The welded hull of a firefighting robot is an open tub with a step at its rear upper edge. This part closes the step and carries the emergency stop. Datum: the outer face of the rear wall at its top edge, on the centre plane.

- The rear wall is 3 mm thick. The side walls' inner faces are 388 mm apart.
- The side walls' top edges run level 3 mm above the datum for 52 mm forward, then rise to 25 mm above it. The part's outer faces follow them.
- Its upper edge presses a foam strip under the lid, so it must be straight.
- The stop switch needs a 22 mm panel hole, 24 mm forward and 160 mm left. Its button is 38 mm across; the lid's wall begins 46 mm forward.
- Hosed down and struck by hand; watertight to the tub.
- 120 a year.

A tread and a riser could be two strips, but that puts a weld along the inner corner, where water lies. One sheet of 3 mm S235, laser-cut and folded once, leaves only the outer edges to weld, and matches the rear wall's thickness.

The blank is 388 mm wide, to fit between the side walls. The tread is 52 mm deep and rests on the rear wall's top edge. The riser stands 22 mm above it and ends level with the tub's rim, so the foam meets an unbroken line. The inside bend radius is 4 mm.

The hole is 22.4 mm, cut in the flat. At 24 mm from the rear, the button's edge reaches 43 mm forward and stays 3 mm clear of the lid. The part is powder-coated with the welded tub.

CAD program (CadQuery, mm):

```python
"""Ledge. x points to the rear, z up, and left is -y; the brief's datum lies at (490, 0, 253)."""

import cadquery as cq

SHEET, BEND_R = 3, 4
TUB_W, TUB_WALL = 198, 4
INSIDE_W = TUB_W - TUB_WALL
TUB_REAR = 490
TUB_TOP = 278
LEDGE_X, LEDGE_Z = 438, 256
STOP_AT = (466, -160)
PANEL_HOLE = 22.4

inner = (LEDGE_X, LEDGE_Z)
outer = (LEDGE_X - SHEET, LEDGE_Z - SHEET)

result = (
    cq.Workplane("XZ", origin=(0, INSIDE_W, 0))
    .polyline([
        (TUB_REAR, LEDGE_Z), inner, (LEDGE_X, TUB_TOP),
        (outer[0], TUB_TOP), outer, (TUB_REAR, outer[1]),
    ])
    .close()
    .extrude(2 * INSIDE_W)
    .edges(cq.selectors.NearestToPointSelector((inner[0], 0, inner[1])))
    .fillet(BEND_R)
    .edges(cq.selectors.NearestToPointSelector((outer[0], 0, outer[1])))
    .fillet(BEND_R + SHEET)
    .copyWorkplane(cq.Workplane("XY", origin=(0, 0, TUB_TOP)))
    .pushPoints([STOP_AT])
    .hole(PANEL_HOLE)  # 22 mm panel hole
)
```
